Two of these hang a ceramic resistor under a steel shelf, one at each end.

- Shelf: flat underside with two M4 threads, 20 mm apart across the resistor, 12 mm beyond the resistor's end face. The screws have 10 mm washers.
- Resistor: end face 32 mm across, axis 32 mm below the shelf. An M5 rod along the axis pulls both brackets against the ends.
- Firing scatter moves each end face by up to 0.7 mm along the axis.
- Load: resistor and rod weigh 0.4 kg. In a 10 g shock along the axis, one bracket may have to take all 40 N.
- Live parts begin 9 mm inward of the end face, so nothing may reach toward them.
- A sheet lies 62.5 mm below the shelf, and an end wall 44.5 mm beyond the end face.
- Warm, dry air. 4,000 a year.

Nothing may reach inward, so the bracket is an L with its foot turned away from the resistor. It is 1.5 mm DC01, laser cut, bent once and zinc plated.

The upright is 34 mm wide and 48 mm tall. That backs the whole 32 mm end face, so the ceramic is pressed evenly. A 5.5 mm hole, 32 mm from the seat, takes the rod.

In the shock, 40 N at 32 mm is 1.28 N m. On a 34 x 1.5 mm section that gives about 100 MPa at the bend. Across the two slots 25 mm of width is left and the stress is about 137 MPa, just below the 140 MPa at which the softest DC01 yields; the screws' washers stiffen that spot.

The 20 mm foot has two slots, 7 x 4.5 mm, running along the resistor. An M4 screw can move 1.5 mm either way in them, twice the scatter of the end face, so the rod can be tightened before the foot is fixed. Free corners are rounded to 4 mm.

The part in FreeCAD (millimetres):

```python
"""Resistor bracket, drawn upside down.

The shelf's underside is z = 0 and the resistor's end face y = 0, with the foot toward +y.
SHELF_Z and CORE_Z serve only for the distance between shelf and rod.
"""

import FreeCAD as App
import Part
from FreeCAD import Vector

T = 1.5  # one gauge for case, shelf and brackets
BEND_R = 1.5
M4_CLEAR = 4.5
M5_CLEAR = 5.5
SHELF_Z = 70
CORE_Z = 38
BRACKET_W, BRACKET_H, BRACKET_FOOT, BRACKET_R = 34, 48, 20, 4
BRACKET_PITCH, BRACKET_OUT, BRACKET_SLOT = 20, 12, 7


def bent_section(start, corner, end):
    """Section of bent sheet about a line through the middle of its thickness."""
    u = (start - corner).normalize()
    v = (end - corner).normalize()
    mid = (u + v).normalize()
    centre = corner + (u + v) * (BEND_R + T / 2)
    outer, inner = BEND_R + T, BEND_R

    # the two legs stand at a right angle
    p1, p2 = start - v * (T / 2), centre - v * outer
    p3, p4 = centre - u * outer, end - u * (T / 2)
    p5, p6 = end + u * (T / 2), centre - u * inner
    p7, p8 = centre - v * inner, start + v * (T / 2)
    edges = [
        Part.LineSegment(p1, p2),
        Part.Arc(p2, centre - mid * outer, p3),
        Part.LineSegment(p3, p4),
        Part.LineSegment(p4, p5),
        Part.LineSegment(p5, p6),
        Part.Arc(p6, centre - mid * inner, p7),
        Part.LineSegment(p7, p8),
        Part.LineSegment(p8, p1),
    ]
    return Part.Face(Part.Wire([e.toShape() for e in edges]))


def slot(x, y):
    """Cutter for a slot along Y, centred on x, y."""
    r = M4_CLEAR / 2
    h = BRACKET_SLOT / 2 - r
    edges = [
        Part.LineSegment(Vector(x + r, y - h, 0), Vector(x + r, y + h, 0)),
        Part.Arc(Vector(x + r, y + h, 0), Vector(x, y + h + r, 0), Vector(x - r, y + h, 0)),
        Part.LineSegment(Vector(x - r, y + h, 0), Vector(x - r, y - h, 0)),
        Part.Arc(Vector(x - r, y - h, 0), Vector(x, y - h - r, 0), Vector(x + r, y - h, 0)),
    ]
    return Part.Face(Part.Wire([e.toShape() for e in edges])).extrude(Vector(0, 0, T))


section = bent_section(
    Vector(-BRACKET_W / 2, BRACKET_FOOT, T / 2),
    Vector(-BRACKET_W / 2, T / 2, T / 2),
    Vector(-BRACKET_W / 2, T / 2, BRACKET_H),
)
bracket = section.extrude(Vector(BRACKET_W, 0, 0))

# free corners of the upright and of the foot
corners = [
    e for e in bracket.Edges
    if abs(abs(e.CenterOfMass.x) - BRACKET_W / 2) < 0.01
    and (abs(e.CenterOfMass.z - BRACKET_H) < 0.01 or abs(e.CenterOfMass.y - BRACKET_FOOT) < 0.01)
]
bracket = bracket.makeFillet(BRACKET_R, corners)

hole = Part.makeCylinder(M5_CLEAR / 2, T, Vector(0, 0, SHELF_Z - CORE_Z), Vector(0, 1, 0))
bracket = bracket.cut(hole)

for x in (-BRACKET_PITCH / 2, BRACKET_PITCH / 2):
    bracket = bracket.cut(slot(x, BRACKET_OUT))  # takes up the fired core's scatter in length

result = bracket
Part.show(result)
```
